A fixed axle is needed for the front idler wheel of a rubber track that works in silt, down to 30 m of fresh water. It stands between two fork arms 58 mm apart, each with an 11 mm hole on the axis. Measured from the middle, two 6004 bearings (20 × 42 × 12) sit between 6 and 18 mm on either side; beyond them, shaft seals for 20 mm run on the axle from about 20 to 27 mm. The wheel turns at some 21 rpm and loads the axle with up to 12.4 kN, shared by both bearings. Grease must enter from one end, pass both bearings and leave under the seals. The yearly need is 120.

Seal lips in silt wear a soft shaft and rust spoils it, so I choose 420 stainless, turned and drilled soft, then hardened and ground.

A middle collar, 25 across and 12 long, spaces the bearings. Their seats are 20 mm; from 19 mm outward the axle drops to 19.9, so that a bearing slides over the seals' lands without scraping them.

An 8.5 mm bore runs right through and is tapped M10 for 23 mm at each end. It takes the fork's screws and is also the grease way: a 3 mm cross hole lets grease out at the collar, between the bearings, so it has to pass through them to escape.

Each bearing puts 6.2 kN on the axle 17 mm from the fork's face, which makes 105 N m. A 20 mm section with a 10 mm thread in it has 736 mm³, so the stress is 143 MPa, moderate for hardened 420.

The part in CadQuery (millimetres):

```python
"""Idler axle."""

import cadquery as cq

BORE_LEAD = 1  # lead-in chamfer of bores, spigots and shaft ends
CORE = {3: 2.5, 5: 4.2, 6: 5, 8: 6.8, 10: 8.5, 12: 10.2, 16: 14}  # tap drills of coarse metric threads
B6004 = (20, 42, 12, 27)
AXLE_COLLAR_D = 25
AXLE_COLLAR_L = 12
AXLE_THREAD = 23
AXLE_LAND_D = 19.9
GREASE_WAY_D = 3
WHEEL_CLIP_Z = AXLE_COLLAR_L / 2 + B6004[2]
BEAM_W = 80
FORK_T = 10
FORK_PLAY = 2
FORK_GAP = BEAM_W - FORK_PLAY - 2 * FORK_T


def axle_section(length):
    """Collar, bearing seats and the seals' lands."""
    collar, seat, end = AXLE_COLLAR_L / 2, B6004[0] / 2, length / 2
    land = AXLE_LAND_D / 2
    half = [
        (AXLE_COLLAR_D / 2, collar),
        (seat, collar),
        (seat, WHEEL_CLIP_Z + 1),
        (land, WHEEL_CLIP_Z + 1),
        (land, end - BORE_LEAD),
        (land - BORE_LEAD, end),
        (0, end),
    ]
    return [(r, -z) for r, z in half[::-1]] + half


length = FORK_GAP

shaft = (
    cq.Workplane("XZ")
    .polyline(axle_section(length))
    .close()
    .revolve(360, (0, 0), (0, 1))
    .faces(">Z")
    .workplane(origin=(0, 0, 0))
    .hole(CORE[10])
    .faces(">Z")
    .workplane(origin=(0, 0, 0))
    .hole(10, AXLE_THREAD)  # M10
    .faces("<Z")
    .workplane(origin=(0, 0, 0))
    .hole(10, AXLE_THREAD)  # M10
)

grease_way = cq.Workplane("YZ").circle(GREASE_WAY_D / 2).extrude(AXLE_COLLAR_D)

result = shaft.cut(grease_way)
```
